Two trailing wheels carry the front of an 8 kg robotic mower over grass, so 40,000 are needed a year. Each turns on a fixed 8 mm stainless axle, 40 mm above the ground, at about 90 rpm. The axle's head, 14 mm across and 2 mm thick, keeps the wheel on; from its underside to the fork's thrust collar is 39 mm. The fork's arm is 1.5 mm beyond that collar. At worst one wheel carries 40 N, in mud, clippings and hose water. It must not cut into soft turf.

Soft ground asks for width, so the tread is 40 mm wide on the 40 mm radius that the axle's height sets. The tread is slightly crowned and its edges are rounded, so it doesn't cut in when the mower turns. Shallow grooves, 14 on each half, give it some hold.

The load is small: 40 N on an 8 × 38 mm bore is 0.13 MPa. PP runs directly on the stainless axle at that pressure, without a bearing that grit could ruin. The bore is 8.3 mm, loose enough to turn when dirty.

The wheel is moulded as a cup: one closed face, a thin rim, a hub tube and six 2 mm ribs, with no thick core to sink. It drains through its open side, toward which the rim widens inside. The closed face has three round recesses, 6 mm wide and 1 mm deep.

A recess in that face takes the axle's head flush. The hub stands 0.6 mm proud on the open side, so the hub, not the rim, runs on the thrust collar. The inner ends of the six ribs stand 0.2 mm proud of the recess's floor, and the axle's head bears on them. From there to the hub's end is 38.6 mm, which leaves 0.4 mm of end play in all.

CAD program (build123d, mm):

```python
"""Caster wheel."""

import math
from build123d import *

def tan(degrees):
    return math.tan(math.radians(degrees))


def polar(radius, degrees):
    return radius * math.cos(math.radians(degrees)), radius * math.sin(math.radians(degrees))


CASTER_R = 40
CASTER_W = 40
CASTER_GROOVES = 14
CASTER_BORE = 8.3
CUT = Mode.SUBTRACT


def inset(corners, by):
    """The corners (x, y, radius) of an anticlockwise outline, moved inward."""
    out = []
    for before, here, after in zip(corners[-1:] + corners[:-1], corners, corners[1:] + corners[:1]):
        a, b = (Vector(*here[:2]) - Vector(*before[:2])).normalized(), (Vector(*after[:2]) - Vector(*here[:2])).normalized()
        spot = Vector(*here[:2]) + Vector(-a.Y - b.Y, a.X + b.X) * (by / (1 + a.dot(b)))
        radius = here[2] if len(here) > 2 else 0
        out.append((spot.X, spot.Y, radius and max(radius - math.copysign(1, a.cross(b).Z) * by, 0.4)))
    return out


def outline(corners, plane=Plane.XY):
    """A closed wire through corners (x, y) or (x, y, radius)."""
    ends, edges = [], []
    for before, here, after in zip(corners[-1:] + corners[:-1], corners, corners[1:] + corners[:1]):
        at, radius = Vector(*here[:2]), here[2] if len(here) > 2 else 0
        a, b = (Vector(*before[:2]) - at).normalized(), (Vector(*after[:2]) - at).normalized()
        half = math.acos(max(a.dot(b), -1)) / 2
        run = radius / math.tan(half)
        ends.append((at + a * run, radius and at + (a + b).normalized() * (radius / math.sin(half) - radius), at + b * run))
    for (start, crown, end), following in zip(ends, ends[1:] + ends[:1]):
        if isinstance(crown, Vector):
            edges.append(Edge.make_three_point_arc(start, crown, end))
        edges.append(Edge.make_line(end, following[0]))
    return plane.from_local_coords(Wire(edges))


def block(corners, z0, z1, draft=0.0, plane=Plane.XY):
    """An outline drawn at z0 and extruded to z1, narrowing by the draft."""
    if not draft:
        return Solid.extrude(Face(outline(corners, plane.offset(z0))), plane.z_dir * (z1 - z0))
    return Solid.make_loft([outline(corners, plane.offset(z0)), outline(inset(corners, abs(z1 - z0) * tan(draft)), plane.offset(z1))], ruled=True)


def peg(d, z0, z1, draft=0.0, at=(0, 0), plane=Plane.XY):
    """A round of diameter d at z1 that widens toward z0 by the draft."""
    foot = Plane(plane.from_local_coords((*at[:2], z0)), x_dir=plane.x_dir, z_dir=plane.z_dir * math.copysign(1, z1 - z0))
    high = abs(z1 - z0)
    return Solid.make_cone(d / 2 + high * tan(draft), d / 2, high, foot) if draft else Solid.make_cylinder(d / 2, high, foot)


def pegs(places, *sizes, **named):
    return [peg(*sizes, at=at, **named) for at in places]


def turned(corners):
    """A half section of corners (radius, z), revolved about z."""
    return Solid.revolve(Face(outline(corners, Plane.XZ)), 360, Axis.Z)


def web(start, end, thick, z0, z1, draft=0.6):
    """A rib between two points, standing on z0."""
    a, b = Vector(*tuple(start)[:2]), Vector(*tuple(end)[:2])
    side = Vector(a.Y - b.Y, b.X - a.X).normalized() * (thick / 2)
    return block([(p.X, p.Y) for p in (a - side, b - side, b + side, a + side)], z0, z1, draft)


def circle_of(radius, count, start=0.0, centre=(0, 0)):
    return [(centre[0] + x, centre[1] + y) for x, y in (polar(radius, start + 360 * k / count) for k in range(count))]


def around(shape, count, start=0.0):
    return [shape.rotate(Axis.Z, start + 360 * k / count) for k in range(count)]


half, r, bore = CASTER_W / 2, CASTER_R, CASTER_BORE / 2
with BuildPart() as wheel:
    add(turned([(bore, -half + 2.2), (7.6, -half + 2.2), (7.7, -half), (r - 3, -half, 2.5), (r - 0.4, -half + 3, 4), (r, 0), (r - 0.4, half - 3, 4), (r - 1.8, half), (r - 3.2, half), (r - 4, -half + 4), (r - 5.4, -half + 2.6),
                (10, -half + 2.6), (7.3, -half + 5), (6.8, half + 0.6), (bore + 0.4, half + 0.6), (bore, half + 0.2)]))
    add(around(web((6, 0), (r - 2, 0), 2, -half + 2, half - 4, 0.5), 6))
    groove = [(r - 1.1, -0.7), (r + 1, -1.6), (r + 1, 1.6), (r - 1.1, 0.7)]
    add([cut for end in (half, -half) for cut in around(block(groove, 0, end, -0.6), CASTER_GROOVES, 180 / CASTER_GROOVES + 90)], mode=CUT)
    add(pegs(circle_of(24, 3, 30), 6, -half - 1, -half + 1), mode=CUT)

result = wheel.part
```
